Purpose: to carry one floor roller on the side of a lifting fork's steel rail. The fork stands on these rollers with the pallet's weight on it.

Measured outward from the rail's inner face:

- Rail: 12 mm thick, with a hole that can be reamed to suit.
- Roller: polyurethane, 50 mm diameter, bore 15 mm on ball bearings. It occupies 12.1 to 37.9 mm: first a boss 0.8 mm long, then the tread, 25 mm wide. Its outer side has a 30 mm wide recess, 3.5 mm deep.
- Nothing may stand out beyond the roller's outer side. On one side of the fork, the plate of the carriage that moves it stands 5.5 mm further out.
- Behind the rail, 12 mm is free once the lift motor is in place.
- Load: 1.2 kN upward at the roller's middle.
- The roller must come off for replacement, but the axle itself must not turn or creep out.
- Dry concrete floors; 2400 pieces a year.

The roller's bearings fix the diameter at 15 mm, and that is ample. The load acts 13.4 mm from the rail, so the moment is 16 N m and the stress about 49 MPa.

The axle is turned from heat-treated 42CrMo4 bar and blackened. A head, 20 mm across and 2 mm thick, bears on the rail's inner face. The next 12 mm is 15.03 mm in diameter, a press fit through the full rail, so the axle cannot turn. Beyond that it is 14.96 mm, and the roller slides on by hand.

A circlip groove starts 34.7 mm from the head, inside the roller's recess. The axle ends at 37.7 mm, 0.2 mm within the roller's outer side. To change a roller on the side away from the carriage, run the fork out and take off only the circlip; the axle stays in the rail. On the carriage's side 5.5 mm is too little, since the roller must slide 25.6 mm to clear the axle: there the fork must first be unpinned from its carriage and moved aside. Chamfers of 0.5 mm ease assembly.

The model, in FreeCAD:

```python
"""Roller axle."""

import FreeCAD as App
import Part
from FreeCAD import Vector

LINK_T = 12
PIN_D = 15
PIN_PLAY = 0.04
FLOOR_ROLLER_W = 25
ROLLER_RECESS = 3.5
AXLE_GRIP = LINK_T + FLOOR_ROLLER_W - ROLLER_RECESS + 1.2
PIN_HEAD, PIN_PRESS = (20, 2), 0.03  # the axle is pressed into the rail under its head, and does not turn
GROOVES = {8: (7.6, 0.8), 12: (11.5, 1), 15: (14.3, 1), 20: (19, 1.2)}  # DIN 471: groove diameter and ring thickness


def rod(d, start, end):
    """A cylinder along the z axis."""
    return Part.makeCylinder(d / 2, end - start, Vector(0, 0, start))


def break_ends(part, start, end, size=0.5):
    """Lead-in chamfers on both ends of a round piece."""
    rims = [e for e in part.Edges if min(abs(e.CenterOfMass.z - z) for z in (start, end)) < 1e-4]
    return part.makeChamfer(size, rims)


d = PIN_D
grip = AXLE_GRIP
head = PIN_HEAD
land = LINK_T

groove, ring = GROOVES[d]
pin = rod(head[0], -head[1], 0).multiFuse([
    rod(d + PIN_PRESS, 0, land),
    rod(d - PIN_PLAY, land, grip),
    rod(groove, grip, grip + ring + 0.1),
    rod(d - PIN_PLAY, grip + ring + 0.1, grip + ring + 2),
]).removeSplitter()

result = break_ends(pin, -head[1], grip + ring + 2)
Part.show(result)
```
